- Closes the top of a drone's folding arm, keeps its motor down and its leads in.
- Datum: the arm's pivot axis at ground level, x along the arm, z up, mm.
- Arm: top face z 20.7; beam 4.6 wide with a lead channel 1.6 wide, 1.4 deep; pod 7.8 across at x 15.
- Round the pivot: hub of radius 2.15, with a lead race outside it to radius 3. A fixed frame passes over at z 21.5 while the arm turns; its boss on the pivot, 4.6 across, reaches down to z 21.2. On the side away from the pod, from x 0.5, a collar on the arm fills radius 3 to 3.6 up to z 21.4, and the leads rise out of the race into the frame.
- Motor: 6 across, top z 23, shaft 0.8. Propeller hub above from z 24.3.
- Leads leave the pod on the pivot side through a groove at about x 11.4. Their sleeve, 1.4 across, lies at x 6.8 and must be held.
- Barb on the pod's outer side: 1.8 wide, z 16.4 to 17.8, reaching x 19.3.
- Propellers are levered off against it with about 50 N.
- 800,000 a year, fitted by hand without tools.

Fitting 800,000 a year without tools calls for a snap, so the cover is injection moulded in PA6, which bends and recovers.

Its latch hangs outside the pod and is curved round it, so the corners of the flat barb push it out furthest, by about 0.43 mm. The curve also stiffens it: the two legs beside its window have a second moment of area of about 0.10 mm⁴, with the inner edges 0.65 mm from the neutral axis. Clamped at the top of its 4.4 mm, it would strain 3 x 0.65 x 0.43 / 4.4² = 4.3%, and dry PA6 bears only about 4% once. But notches 2.6 mm wide through both sides of the cap let it swing from the roof, 7 mm above the barb, where the section has about 0.25 mm⁴. Latch and roof give as 4.4³ / (3 x 0.10) = 284 to 2.6 x 7² / 0.25 = 510, so the latch itself bends by 36% of the 0.43 mm and strains about 1.6%, the roof about 1%. The covers can be fitted dry. The other end needs no catch: a 0.7 mm strip ends in a fork round the hub, 0.1 mm under the frame, which keeps it from lifting. The fork also roofs the lead race as far as x 0.8; beyond that the leads need it open to rise.

Over the motor a 0.7 mm roof leaves 0.1 mm to the can and a 1.6 mm hole for the shaft. Its top, at z 23.8, leaves 0.5 mm under the propeller's hub for a lever. A small hood gives the leads room to bend out of the groove, and a rib presses 0.2 mm into their sleeve. One slide forms the latch's window.

CAD program (CadQuery, mm):

```python
"""Arm cover."""

import cadquery as cq

ARM = 15                          # pivot to rotor
SLACK = 0.15                      # behind each catch and round what is only located
PLAY = 0.1
ROOT_R = 4.1
LID_IN = 2.4
LID_END = 0.8
ARM_TOP = 20.7
BEAM_W = 4.6
THIN = 0.7
POD_R = 3.9
POD_TOP = 23.8
CHANNEL_W = 1.6
CHANNEL_Z = 19.3
TUBE_AT = 6.8
TUBE_D = 1.4
TUBE_PINCH = 0.2
HOOD_W, HOOD_REACH, HOOD_WALL, NOTCH_W, NOTCH_H = 3.6, 5.9, 0.8, 2.6, 2.1
LATCH_W, LATCH_T, LATCH_END, LATCH_CATCH, LATCH_SLOT = 4.4, 0.65, 15.4, 16.4, 3.6
BARB_W = 1.8
MOTOR_D = 6
MOTOR_L = 15
SHAFT_D = 0.8
MOTOR_Z = 8

pod_base = cq.Workplane("XY", origin=(ARM, 0, ARM_TOP))
hood_base = cq.Workplane("XY", origin=(ARM - HOOD_REACH / 2, 0, ARM_TOP))
root_base = cq.Workplane("XY", origin=(0, 0, ARM_TOP))

pod = (
    cq.Workplane(obj=cq.Solid.makeCone(POD_R, POD_R - 0.06, POD_TOP - ARM_TOP, pnt=cq.Vector(ARM, 0, ARM_TOP)))
    .faces(">Z").edges().fillet(1.1)
)

hood = (
    hood_base.slot2D(HOOD_REACH, HOOD_W)
    .extrude(POD_TOP - 0.2 - ARM_TOP, taper=2)
    .faces(">Z").edges().fillet(0.8)
)

# closes the channel; its forked end roofs the race up to where the leads rise, and lies under the frame
strip = (
    root_base.box(ARM, BEAM_W, THIN, centered=(False, True, False))
    .faces(">Z").edges("|X").fillet(0.4)
    .union(root_base.circle(ROOT_R).extrude(THIN))
    .cut(root_base.circle(LID_IN).extrude(2 * THIN, both=True))
    .cut(cq.Workplane("YZ", origin=(LID_END, 0, ARM_TOP)).rect(3 * ROOT_R, 3 * ROOT_R).extrude(-2 * ROOT_R))
)
# this rib pinches the leads' sleeve
rib = (
    cq.Workplane("XY", origin=(TUBE_AT, 0, ARM_TOP))
    .rect(THIN, CHANNEL_W - 2 * PLAY)
    .extrude(-(ARM_TOP - CHANNEL_Z - TUBE_D + TUBE_PINCH))
)
strip = strip.union(rib)

# latch
latch_outline = (
    cq.Workplane("YZ", origin=(ARM, 0, 0))
    .polyline([
        (LATCH_W / 2 - 0.3, LATCH_END), (LATCH_W / 2, ARM_TOP), (LATCH_W / 2 - 0.2, POD_TOP),
        (0.2 - LATCH_W / 2, POD_TOP), (-LATCH_W / 2, ARM_TOP), (0.3 - LATCH_W / 2, LATCH_END),
    ])
    .close()
    .extrude(6)
)
latch = (
    cq.Workplane("XZ", origin=(ARM, 0, 0))
    .polyline([
        (POD_R - 0.4, ARM_TOP), (POD_R + 0.02, ARM_TOP), (POD_R + 0.07, LATCH_END + 0.4),
        (POD_R + 0.3, LATCH_END), (POD_R + LATCH_T - 0.03, LATCH_END),
        (POD_R + LATCH_T + 0.02, ARM_TOP), (POD_R + LATCH_T - 0.03, POD_TOP - 1.6), (POD_R - 0.4, POD_TOP - 0.7),
    ])
    .close()
    .revolve(360, (0, 0, 0), (0, 1, 0))
    .intersect(latch_outline)
    .cut(
        cq.Workplane("XY", origin=(ARM + POD_R, 0, LATCH_CATCH - SLACK))
        .box(3, BARB_W + 2 * SLACK, LATCH_SLOT, centered=(True, True, False))
    )
)

motor = cq.Workplane(obj=cq.Solid.makeCone(
    MOTOR_D / 2 + SLACK, MOTOR_D / 2 + PLAY, MOTOR_Z + MOTOR_L + PLAY - ARM_TOP, pnt=cq.Vector(ARM, 0, ARM_TOP)
))

cover = (
    pod.union(hood).union(strip).union(latch)
    .cut(motor)
    .cut(pod_base.circle(SHAFT_D).extrude(5))
    .cut(pod_base.box(NOTCH_W, 3 * POD_R, NOTCH_H, centered=(True, True, False)))
    .cut(
        hood_base.slot2D(HOOD_REACH - 2 * HOOD_WALL, HOOD_W - 2 * HOOD_WALL)
        .extrude(POD_TOP - 0.2 - HOOD_WALL - ARM_TOP)
    )
)

result = cover
```
